The front door of a laboratory instrument is a formed ABS shell over a flat steel pan, and its visible face may show no screws. We need the piece that ties the two together at four points. Taking the pan's front face as datum, the shell's flat inner face lies 20.1 mm in front of it. The pan is 1.5 mm thick and has 4.5 mm holes for M4 x 10 screws, driven from behind. People open the door by pulling on the shell against a 30 N magnetic catch, and one point may have to take all of that. It works indoors at room temperature. We need 1,600 a year.

The piece has to join the shell without marking its face, so it is bonded there and screwed only from the pan's side. ABS, the shell's own plastic, takes the same cement and expands with it. A 14 mm round gives 154 mm² of bond, which 30 N loads with 0.2 MPa.

It is turned from rod and 20.1 mm long, so it fills the space exactly and the pan pulls up against a solid stop. The M4 thread is 10 mm deep. The screw leaves 8.5 mm for it after the pan, and that length in plastic carries 30 N easily. The hole with its drill point ends 8 mm short of the bonded face, so neither screw nor cement can meet there. A 0.5 mm chamfer breaks the edge at the screwed end.

CAD program (build123d, mm):

```python
"""Short door boss. Bonded inside a door shell."""

import math
from build123d import *

ADD, CUT = Mode.ADD, Mode.SUBTRACT
PITCH = {2.5: 0.45, 3: 0.5, 4: 0.7, 5: 0.8, 6: 1, 8: 1.25}
SKIN = 1.5


def outline(*points):
    """A closed sketch through (u, v) corners; a third number rounds the corner, or chamfers it if negative."""
    runs = []
    for k, point in enumerate(points):
        here, size = Vector(*point[:2]), point[2] if len(point) > 2 else 0
        back, on = ((Vector(*points[(k + step) % len(points)][:2]) - here).normalized() for step in (-1, 1))
        half = math.acos(max(-1, min(1, back.dot(on)))) / 2
        leg = size / math.tan(half) if size > 0 else -size
        crown = here + (back + on).normalized() * (size / math.sin(half) - size) if size > 0 else None
        runs.append((here + back * leg, crown, here + on * leg))
    edges = []
    for (start, crown, end), (following, _, _) in zip(runs, runs[1:] + runs[:1]):
        if (end - start).length > 1e-6:
            edges.append(Edge.make_line(start, end) if crown is None else Edge.make_three_point_arc(start, crown, end))
        if (following - end).length > 1e-6:
            edges.append(Edge.make_line(end, following))
    face = Face(Wire(edges))
    return face if face.normal_at().Z > 0 else -face


def turned(*profile, on=Plane.XY, mode=ADD):
    """Revolves (radius, height) corners about the normal of a plane."""
    section = Plane(on.origin, on.x_dir, on.x_dir.cross(on.z_dir))
    revolve(section.from_local_coords(outline(*profile)), Axis(on.origin, on.z_dir), mode=mode)


def blind_thread(on, d, depth):
    """A tapped hole into the plane, with the tap drill's run-out and point."""
    core, floor = (d - PITCH[d]) / 2, depth + 1.5 * PITCH[d] + 0.1
    turned((0, 0), (d / 2, 0), (d / 2, depth), (core, depth), (core, floor), (0, floor + 0.6 * core), on=on, mode=CUT)


DOOR_BACK = 24
DOOR_RIM = DOOR_BACK - SKIN
DOOR_WALL = 2.4
length = DOOR_RIM - DOOR_WALL

with BuildPart() as part:
    turned((0, 0), (7, 0, -0.5), (7, length), (0, length))
    blind_thread(Plane.XY, 4, 10)

result = part.part
```
